The lower end of a hydraulic lift cylinder needs a threaded ring that holds the screwed-in gland, so that the seals can be changed.

Heights are from the ring's lower face, on the cylinder's axis.
- The barrel is honed steel tube, 60 mm outside and 50 inside. Its end lies at 32 and has a counterbore 54 mm in diameter and 6.2 deep, whose floor slopes on into the bore over another 1.2 mm. The ring is welded to it.
- The gland has an M52 × 1.5 thread that reaches up to 20, and a 60 mm flange that seats on the lower face. An O-ring just above the flange seals in a 53 mm bore, 3 mm deep.
- The gland's nose, 49.96 mm, passes through and centres in the barrel. A sprung guide ring for the 50 mm bore must pass too, without catching.
- Oil at 18 MPa; at the end of the stroke the gland is pushed out with 40 kN, as the oil reaches down to the O-ring's 53 mm bore.
- Outside diameter no more than 62.
- 600 a year.

Every surface here is round about one axis, so the collar is turned from S355 bar, which welds well to the tube.

A spigot of 53.94 mm, 6 mm long, fits the barrel's counterbore. It centres the collar and backs the weld, so no bead can drop into the bore. The outer edge has a 2 mm chamfer for the seam.

The M52 × 1.5 thread runs from 3 to 21 mm, with a 52.5 mm relief above it for the tool. The thinnest wall under oil is 3.5 mm, at the O-ring's bore. There 18 MPa gives 18 × 26.5 / 3.5 = 136 MPa. The 40 kN pulls lengthwise on the 3.75 mm wall at the relief, with 60 MPa. The seam is weaker: 2 mm deep, it has 364 mm². Oil creeps past the spigot to the seam's root, 56 mm across, and pulls on it with 18 × 2463 = 44 kN, so it takes 122 MPa. S355 yields above 300.

Above the relief the bore is 50.2 mm, opening to 51 at its lower end. It is wider than the barrel throughout, so only the barrel's honed bore centres the gland. The wide lower end is for the guide ring on its way in: the thread's crests may lie at up to 50.68 mm (6H), and the ring springs out to them. A plain 50.2 mm edge above the relief would then be up to 0.24 mm too narrow on each side, and catch it; at 51 mm the ring has at least 0.16 mm to spare.

CAD program (build123d, mm):

```python
"""Barrel collar. Its spigot centres it in the barrel and backs the weld. It is wider than the barrel's bore throughout, and its edge above the relief is wider than the thread's crests, to let the guide ring pass."""

from build123d import *

RUN = 0.06
BORE = 50
BARREL_D = 60
GLAND_THREAD = 52
GLAND_SCREW = 20
COLLAR_H, COLLAR_SPIGOT = 32, (54, 6)


def outline(*corners):
    """A sketch through (x, y) corners; a third number rounds that corner."""
    with BuildSketch() as sketch:
        turn = sum(a[0] * b[1] - b[0] * a[1] for a, b in zip(corners, corners[1:] + corners[:1]))
        Polygon(*[c[:2] for c in corners[::1 if turn > 0 else -1]], align=None)
        for x, y, radius in (c for c in corners if len(c) == 3):
            fillet(sketch.vertices().sort_by_distance((x, y, 0))[0], radius)
    return sketch.sketch


def spin(*profile, mode=Mode.ADD):
    """Revolves (diameter, z) corners about z; a third number chamfers that corner."""
    with BuildSketch() as sketch:
        add(outline(*[(c[0] / 2, c[1]) for c in profile]))
        for d, z, edge in (c for c in profile if len(c) == 3):
            chamfer(sketch.vertices().sort_by_distance((d / 2, z, 0))[0], edge)
    revolve(Plane.XZ * sketch.sketch, Axis.Z, mode=mode)


mouth, relief, spigot, top = GLAND_THREAD + 1, GLAND_THREAD + 0.5, COLLAR_SPIGOT[0] - RUN, COLLAR_H + COLLAR_SPIGOT[1]
with BuildPart() as collar:
    spin((mouth, 0, 0.5), (BARREL_D, 0, 0.5), (BARREL_D, COLLAR_H, 2), (spigot, COLLAR_H), (spigot, top, 0.5), (BORE + 0.2, top), (BORE + 0.2, GLAND_SCREW + 9),
         (BORE + 1, GLAND_SCREW + 6), (relief, GLAND_SCREW + 6), (relief, GLAND_SCREW + 1), (GLAND_THREAD, GLAND_SCREW + 1), (GLAND_THREAD, 3), (mouth, 3))

result = collar.part
```
